At the foot end of a patient table, a panel on each side hangs below the side beam and screens the underside from view.

Sizes are in the beam's side face; x runs along the beam toward the foot end, heights are from the floor.

- Beam: 822 to 932 mm high, ends at x = 1,030. M5 threads at x = 875 and 975, height 840.
- Above the threads, a 16 mm rail boss stands out at x = 985, height 877.5.
- The beam floats 175 mm sideways past a fixed box that ends at x = 845 and is 714 mm high. The panel must not touch it.
- Somebody may push with 100 N at the lower edge.
- Legs and drapes brush along it, and it is wiped with disinfectant.
- 600 a year, left and right together.

One flat plate can serve both sides if it has no bends and plain through holes. It is 4 mm aluminium 5052, laser-cut and powder-coated, held by two M5 screws.

The panel starts at x = 850, 5 mm clear of the fixed box, and ends at 1,012, inside the beam's end. Its top edge at 862 overlaps the beam by 40 mm and stays 7.5 mm under the rail boss. It hangs down to 718.

A 100 N push outward at the bottom bends it at the line of the screws with 100 x 122 = 12.2 Nm. About 145 mm of width remain there beside the holes, which gives 32 MPa, so it springs back. The lower foot-end corner is rounded to 40 mm for legs and drapes. The lower corner toward the box is stepped.

CAD program (build123d, mm):

```python
"""End cheek. y is measured from the table's middle, so the beam's side face lies at y = -335."""

import math
from dataclasses import dataclass, replace
from build123d import *

PITCH = {3: 0.5, 4: 0.7, 5: 0.8, 6: 1, 8: 1.25, 10: 1.5, 12: 1.75}
CLEARANCE = {3: 3.4, 4: 4.5, 5: 5.5, 6: 6.6, 8: 9, 10: 11, 12: 13.5}
COUNTERBORE = {3: 6.5, 4: 8.5, 5: 9.5, 6: 11.5, 8: 15, 10: 18, 12: 20}
COUNTERSINK = {8: 17.92, 12: 26.88}  # ISO 10642
PANEL_T = 4
BEAM_Y = (275, 335)
END_CHEEK = [(850, 862, 4), (850, 760, 6), (895, 760, 4), (895, 720, 6), (975, 716, 40), (1012, 862, 4)]


def grid(us, vs):
    return [(u, v) for u in us for v in vs]


def corners(points, left=0.0, closed=True):
    """Start, middle and end of each rounded corner of a line that is moved to its left."""
    spots, out = [Vector(p[0], p[1]) for p in points], []
    for k, p in enumerate(spots):
        come, go = (p - spots[k - 1]).normalized(), (spots[(k + 1) % len(spots)] - p).normalized()
        if not closed:
            come, go = (go, go) if k == 0 else (come, come) if k == len(spots) - 1 else (come, go)
        bend = math.atan2(come.cross(go).Z, come.dot(go))
        normal = Vector(-come.Y - go.Y, come.X + go.X).normalized()
        p += normal * (left / math.cos(bend / 2))
        radius = max(points[k][2] - math.copysign(1, bend) * left, 0.5) if len(points[k]) > 2 else 0
        run, rise = radius * abs(math.tan(bend / 2)), math.copysign(radius / math.cos(bend / 2) - radius, bend)
        out.append((p - come * run, p + normal * rise, p + go * run))
    return out


def face_of(bends):
    edges = []
    for (start, mid, end), following in zip(bends, bends[1:] + bends[:1]):
        if (end - start).length > 1e-6:
            edges.append(Edge.make_three_point_arc(start, mid, end))
        if (following[0] - end).length > 1e-6:
            edges.append(Edge.make_line(end, following[0]))
    return Face(Wire(edges))


def outline(points, inset=0.0):
    """A sketch through rounded corners."""
    area = sum(a[0] * b[1] - a[1] * b[0] for a, b in zip(points, points[1:] + points[:1]))
    return face_of(corners(points if area > 0 else points[::-1], inset))


def across(axis, at=0):
    """The sketch plane square to an axis. Its coordinates are (y, z), (x, z) or (x, y)."""
    return {"x": Plane.YZ.offset(at), "y": Plane.XZ.offset(-at), "z": Plane.XY.offset(at)}[axis]


def along(axis):
    return Vector(*(float(a == axis[-1]) for a in "xyz")) * (-1 if axis[0] == "-" else 1)


def pad(sketch, axis, start, end, mode=Mode.ADD):
    """Extrudes a sketch along an axis."""
    extrude(across(axis, start) * sketch, abs(end - start), dir=along(axis) * math.copysign(1, end - start), mode=mode)


def seat(at, out, x=None):
    """A place whose z points along out."""
    out, x = (along(v) if isinstance(v, str) else v for v in (out, x))
    return Plane(origin=at, z_dir=out, x_dir=x).location if x is not None else Plane(origin=at, z_dir=out).location


def seats(out, level, spots):
    return tuple(seat(across(out[-1], level).from_local_coords(spot), out) for spot in spots)


@dataclass(frozen=True)
class Bolts:
    """A pattern of screws. Each seat lies under a head; grip is what they pass before their thread."""
    size: int
    length: int
    grip: float
    seats: tuple
    sink: float = 0
    kind: str = "Cap screw"

    def at(self, *places):
        return replace(self, seats=tuple(place * s for place in places for s in self.seats))

    def threads(self):
        return [thread(self.size, (s * Pos(0, 0, -self.grip)).position, (s * Pos(0, 0, -self.length - 1)).position) for s in self.seats]


def thread(size, start, end, male=False, pitch=None):
    return {"male": male, "d": size, "pitch": pitch or PITCH[size], "from": list(start), "to": list(end)}


def hole_tools(profile, places):
    tool = Solid.revolve(Plane.XZ * outline(profile), 360, Axis.Z)
    add([tool.moved(place) for place in places], mode=Mode.SUBTRACT)


def clearance_holes(*patterns):
    for b in patterns:
        r, bore, top = CLEARANCE[b.size] / 2, COUNTERBORE[b.size] / 2, b.sink + 3
        mouth = [(0, top), (bore, top), (bore, 0), (r, 0)] if b.sink else [(0, 1), (r, 1)]
        if b.kind == "Countersunk screw":
            mouth = [(0, 0), (COUNTERSINK[b.size] / 2, 0), (r, r - COUNTERSINK[b.size] / 2)]
        hole_tools([*mouth, (r, -b.grip - 0.5), (0, -b.grip - 0.5)], b.seats)


def cover_screws(size, length, grip, places):
    return Bolts(size, length, grip, tuple(places), kind="Button screw")


def side_seats(half, spots):
    return seats("-y", -half, spots) + seats("y", half, spots)


END_CHEEK_SCREWS = cover_screws(5, 12, PANEL_T, side_seats(BEAM_Y[1] + PANEL_T, grid((875, 975), [840])))

with BuildPart() as p:
    pad(outline(END_CHEEK), "y", -BEAM_Y[1] - PANEL_T, -BEAM_Y[1])
    clearance_holes(END_CHEEK_SCREWS)

result = p.part
```
